- Carries a rotary actuator that hangs beneath it and turns a table above it.
- Datum: the actuator's axis, at its upper mounting face.
- Actuator: 130 mm square, 4.1 kg, four M6 threads 12 mm deep, on a 156 mm circle at 45 degrees. Torque up to 24 N m.
- Its turning flange, 90 mm across, rises through the plate. The table's underside runs at z 24, out to a radius of 140 mm.
- Four posts, 25 mm across with M8 threads, stand below at x ±130, y ±108.
- A hood stands 200 mm behind the axis.
- All screws are driven from above, before the table goes on.
- Chips and coolant mist. One per machine, 60 a year.

The 24 mm between actuator and table have to hold the plate, the screw heads and some air. With 12 mm plate and 6 mm heads, 6 mm remain. The M6 × 20 screws then reach 8 mm into the actuator.

A central hole of 94 mm clears the turning flange by 2 mm all round. The outline, 310 × 270 mm with 10 mm corners, leaves 25 mm or more from each post's axis to the edge and stays well ahead of the hood. The posts' M8 heads lie outside the table's rim.

6061 is stiff enough for this weight, and the whole shape is flat, so the laser cuts outline and bore, and the screw holes are drilled. The plate keeps its rolled faces as seats. The cut edges are brushed, and the piece is anodised.

CAD program (OpenSCAD, mm):

```openscad
// Table plate.

$fn = 192;

eps = 0.01;
both = [-1, 1];
clear_6 = 6.6;  // ISO 273 clearance holes
clear_8 = 9;
edge_break = 0.3;  // brushed or milled onto the cut edges of pieces that are too large for the tumbler
pillars = [for (i = both, j = both) [i * 130, j * 108]];
table_plate = [310, 270, 12];
corner_radius = 10;
indexer_out = 90;
indexer_screws = ring_of(78, 4, 45);

function ring_of(radius, count, start = 0) =
    [for (k = [0 : count - 1]) radius * [cos(start + 360 * k / count), sin(start + 360 * k / count)]];

// Drills through a sheet, t thick, at each point, with the edges chamfered on both sides.
module holes(points, d, t, edge) {
    r = d / 2;
    for (p = points)
        translate(p)
            rotate_extrude()
                polygon([
                    [0, -eps],
                    [r + edge + eps, -eps],
                    [r, edge],
                    [r, t - edge],
                    [r + edge + eps, t + eps],
                    [0, t + eps]
                ]);
}

// A plain plate about its middle, from z = 0 up.
module make_flat(length, width, t, radius, edge) {
    hull()
        for (i = both, j = both)
            translate([i * (length / 2 - radius), j * (width / 2 - radius), 0]) {
                cylinder(h = t, r = radius - edge);
                translate([0, 0, edge])
                    cylinder(h = t - 2 * edge, r = radius);
            }
}

module make_table_plate(edge = edge_break) {
    t = table_plate[2];
    difference() {
        make_flat(table_plate[0], table_plate[1], t, corner_radius, edge);
        holes([[0, 0]], indexer_out + 4, t, edge);
        holes(pillars, clear_8, t, edge);
        holes(indexer_screws, clear_6, t, edge);
    }
}

make_table_plate();
```
